Hold a thermocouple cable against a sheet-steel support behind an oven chamber, so that a tug on its cold end doesn't reach the sensor. The cable is metal-sheathed, 3 mm in diameter, runs vertically and lies on the plate. With the cable's axis as datum, the plate has a pilot hole for one ST2.9 screw 9 mm to the side; the screw's head is 5.5 mm across. Glass wool is packed over everything afterwards. The place gets hot, perhaps 250 °C, and there are 300 ovens a year.

The heat rules out plastic, and the load is only a tug, so a strip of 0.5 mm stainless 304 is enough. It is 10 mm wide and 20 mm long.

The strip has a step in it. One end lies on the plate under the screw, with a 3.2 mm hole 9 mm from the cable and 5 mm of metal beyond the hole's centre. The strip then rises 2.7 mm right beside the cable and passes over it, reaching 6 mm past the cable's axis. The step is 0.3 mm lower than the cable, so the screw presses the leaf onto the sheath as it pulls the foot down. With a step of the cable's full 3 mm the leaf would only rest there: nothing would grip the cable, and a tug would reach the sensor. The clip's hold against a tug still has to be tested. The far side is open, and the clip can be slipped over a cable that is already in place.

The blank is laser-cut. Its two bends are only 2.7 mm apart, too close for our brake's usual dies, so an offset tool in the brake presses both at once.

CAD program (build123d, mm):

```python
"""Sensor clip. Origin: on the support, under the thermocouple's cable."""

from build123d import *

M3_HOLE = 3.2
PROBE_D = 3
CLIP_T = 0.5
CLIP_W = 10
CLIP_SCREW = 9
CLIP_GRIP = 0.3  # the step is so much lower than the cable


def outline(*corners):
    """A face through corners (u, v) or (u, v, radius)."""
    points = [c[:2] for c in corners]
    if sum(a[0] * b[1] - b[0] * a[1] for a, b in zip(points, points[1:] + points[:1])) < 0:
        points.reverse()
    with BuildSketch() as face:
        Polygon(*points, align=None)
        for u, v, radius in (c for c in corners if len(c) == 3):
            fillet(face.vertices().sort_by_distance((u, v, 0))[0], radius)
    return face.sketch


def folded(points, t, radius=None):
    """The section of a sheet with square folds: one face follows the points, and the metal lies to their left."""
    radius = radius or t
    ways = [(Vector(b) - Vector(a)).normalized() for a, b in zip(points, points[1:])]
    lefts = [Vector(-w.Y, w.X) * t for w in ways]
    near, far = [], []
    for k, p in enumerate(points):
        q = sum(lefts[max(k - 1, 0):k + 1], Vector(p))
        if k in (0, len(ways)):
            near.append(p)
            far.append((q.X, q.Y))
        else:
            outside = ways[k - 1].cross(ways[k]).Z > 0
            near.append((*p, radius + t if outside else radius))
            far.append((q.X, q.Y, radius if outside else radius + t))
    return outline(*near, *reversed(far))


r, step = PROBE_D / 2, PROBE_D - CLIP_GRIP
with BuildPart() as clip:
    extrude(Plane.XZ * folded([(-2 * PROBE_D, step), (r, step), (r, 0), (CLIP_SCREW + CLIP_W / 2, 0)], CLIP_T), CLIP_W / 2, both=True)
    with Locations((CLIP_SCREW, 0)):
        Hole(M3_HOLE / 2)

result = clip.part
```
